- Closes the middle of a mower's drive wheel, so that soil and grass stay off the screw that holds the wheel.
- Datum: the end face of the wheel's collar. The collar is 36 mm outside and has a 30 mm bore.
- Inside the bore, a lip 25 mm across rises to 6.2 mm below the datum. Outside that lip the bore is deeper.
- The screw's head, 8.5 mm across, ends 1.8 mm below the datum.
- Has to come off for service with a flat blade and go back by thumb, many times.
- No load but brushing grass and the wheel's 35 rpm. Outdoors in sun and rain.
- Needed: 40,000 a year.

The cap must hold by itself in a plain bore and survive being prised out. A soft thermoplastic elastomer does both without snap hooks, and injection moulding makes it in one shot.

It is a shallow cup. Its skirt is 30.6 mm across for a 30 mm bore, so it is squeezed by 0.3 mm all round. The skirt reaches 6 mm in and stops just short of the lip. Its end tapers to 28.8 mm, which lets a thumb start it straight. The wall is a little over 2 mm thick, enough to press outward and still give.

A brim 35.2 mm across lies on the collar's face, sets the depth and gives the blade an edge to lift. The end wall is 2 mm thick and clears the screw's head by 2.8 mm. The mould parts under the brim.

CAD program (build123d, mm):

```python
"""Wheel cap. z points out of the wheel along its axle; the datum, the collar's end face, is at z = 178 (SPOKE_X)."""

from build123d import *

SPOKE_X = 178
RING_X = 180
HUB_CAP_R = 15


def polygon(points):
    return Face(Wire.make_polygon(points))


def turned(profile, angle=360):
    """A profile of (radius, z) turned about z."""
    return Solid.revolve(polygon([(r, 0, z) for r, z in profile]), angle, Axis.Z)


r = HUB_CAP_R + 0.3  # squeezed in the wheel
with BuildPart() as cap:
    add(turned([(0, RING_X + 1), (r, RING_X + 1), (HUB_CAP_R + 2.6, SPOKE_X + 1), (HUB_CAP_R + 2.6, SPOKE_X), (r, SPOKE_X), (r, SPOKE_X - 2.8), (r - 0.1, SPOKE_X - 5), (r - 0.9, SPOKE_X - 6), (r - 2.1, SPOKE_X - 6), (r - 2.3, RING_X - 1), (0, RING_X - 1)]))

result = cap.part
```
